Holds the outer rings of a ball screw's bearing pair against a shoulder in the housing, and takes the thrust when the cylinder pushes. Measured rearward from the bearing's rear face:
- Bearing outer ring: 19 mm outside, solid down to 15.1 mm. It stands 0.5 mm proud of its seat.
- Housing: M21 x 1 thread from 1.5 to 8.5 mm, then an open 22 mm bore.
- A lock nut on the screw, 11.6 mm over its corners, turns on the axis from 4 to 11 mm.
- A coupling turns from 13 mm onward.
- Fitted and tightened from the rear, down the 22 mm bore, before the lock nut goes on.
- Load: 280 N rearward, reversing, at up to 3,000 rpm.
- Quantity: 4,000 a year.

A threaded ring suits this: it closes the bearing stack whatever its exact length, and comes out again for service. It is turned from free-cutting steel bar with an M21 x 1 thread.

The 15.5 mm bore lets it press on the solid part of the outer ring and clears the turning nut's corners by about 2 mm. At 7 mm long it ends well short of the coupling.

About 5 mm of thread is engaged. Taking half the pitch as carrying, that is some 150 mm², so 280 N gives about 2 MPa. Strength isn't the limit. The reversing load could work the ring loose, though, so its thread goes in with a medium thread lock, and activator for the housing's anodised thread. Keep both off the bearing.

There is no room for a socket round a hexagon in a 22 mm bore, so the rear face has four slots, 3 mm wide and 2 mm deep, for a pin spanner. Chamfers of 0.5 mm start the thread.

The part in CadQuery (millimetres):

```python
"""Bearing retainer. z = 0 is the slotted rear face; z runs forward, and the face at z = 7 presses on the bearing."""

import cadquery as cq

LEAD_IN = 0.5  # chamfer on the ring's inner and outer edges
RETAINER_D = 21
RETAINER_L = 7
RETAINER_BORE = 15.5
RETAINER_SLOT = (3, 2)

retainer = (
    cq.Workplane("XY")
    .circle(RETAINER_D / 2)
    .circle(RETAINER_BORE / 2)
    .extrude(RETAINER_L)
    .edges("%CIRCLE")
    .chamfer(LEAD_IN)
)

slot = cq.Workplane("XY").box(2 * RETAINER_D, *RETAINER_SLOT, centered=(True, True, False))
for turn in (0, 90):  # slots for a pin spanner
    retainer = retainer.cut(slot.rotate((0, 0, 0), (0, 0, 1), turn))

result = retainer
```
